One cover closes each end of a housing bore and keeps a ball bearing's outer ring in place; both ends are alike.

Measure from the floor of the housing's recess, which is 68.4 mm across and 4 deep. The bearing's outer face lies 3 mm below that floor, in a 47 H7 bore. The ring should have 0.15 mm of play at each end. Its shoulder starts at up to 40.6 across; everything inside that is seal or turns. A 30 mm collar or disc on the shaft turns in the middle of the cover.

Four countersunk M4 x 12 screws on a 57 mm circle hold it. A machine plate bolts flat against the housing here, so nothing may stand out of the recess. The shaft pushes with up to 1,000 N. Dust is about. That makes 400 a year.

Turned from 6061-T6 and anodised, the cover is a flange with a pilot. The flange is 68 across and 3.7 thick, so it stays 0.3 below the mounting face. Its four countersunk holes take the screw heads flush.

The pilot is 46.95 across and reaches 2.85 down, which leaves the 0.15 mm of play. Its length is held to 0.03 mm, because that play depends on it. Seat and pilot are turned in one chucking for this reason.

Inside 41 mm the pilot's end is relieved by 1.5, so only the fixed outer ring can touch it. The 1,000 N presses on about 340 mm², or 3 MPa, and each screw takes 250 N.

The middle hole is 30.8, a gap of 0.4 mm round the turning part. That keeps coarse dirt out without rubbing; finer dust is left to the bearing's own seal.

The model, in CadQuery:

```python
"""Bearing cover. z = 0 lies on the floor of the housing's recess."""

import math
import cadquery as cq

LEAD = 0.5  # lead-in at bores and pilots
BREAK = 0.3  # broken edges
HOUSING_DEPTH = 78
BEARING_OD = 47
STACK = 32  # from the middle to a bearing's outer face
HEAD_RATIO = 2.24  # head of an ISO 10642 screw, in diameters
COVER_D = 68
COVER_THICKNESS = 3.7
COVER_RECESS = 4  # cover and screw heads stay under the mounting face
END_PLAY = 0.3
COVER_PILOT_D = BEARING_OD - 0.05
COVER_SEAT = HOUSING_DEPTH / 2 - COVER_RECESS
COVER_PILOT = COVER_SEAT - STACK - END_PLAY / 2
COVER_RELIEF_D = 41  # clear of the bearing's seal and inner ring
COVER_RELIEF = 1.5
COVER_HOLE_D = 30.8
COVER_PCD = 57
COVER_SCREW_D = 4
COVER_CLEARANCE_D = 4.5


def corners(a, b):
    """The four corners of a rectangular hole pattern."""
    return [(u * a / 2, v * b / 2) for u, v in ((1, 1), (-1, 1), (-1, -1), (1, -1))]


COVER_HOLES = corners(*[COVER_PCD * math.cos(math.radians(45))] * 2)


def half_section(*points):
    """Sketch of a turned shape through (diameter, z) points, to be revolved about Z."""
    return cq.Workplane("XZ").polyline([(d / 2, z) for d, z in points]).close()


floor = COVER_RELIEF - COVER_PILOT
cover = (
    half_section((COVER_RELIEF_D, -COVER_PILOT), (COVER_PILOT_D - 2 * LEAD, -COVER_PILOT), (COVER_PILOT_D, LEAD - COVER_PILOT), (COVER_PILOT_D, 0), (COVER_D - 2 * BREAK, 0),
                 (COVER_D, BREAK), (COVER_D, COVER_THICKNESS - BREAK), (COVER_D - 2 * BREAK, COVER_THICKNESS), (COVER_HOLE_D + 2 * LEAD, COVER_THICKNESS),
                 (COVER_HOLE_D, COVER_THICKNESS - LEAD), (COVER_HOLE_D, floor), (COVER_RELIEF_D, floor))
    .revolve(360, (0, 0, 0), (0, 1, 0))
    .faces(">Z").workplane(origin=(0, 0, 0))
    .pushPoints(COVER_HOLES)
    .cskHole(COVER_CLEARANCE_D, HEAD_RATIO * COVER_SCREW_D, 90)
)

result = cover
```
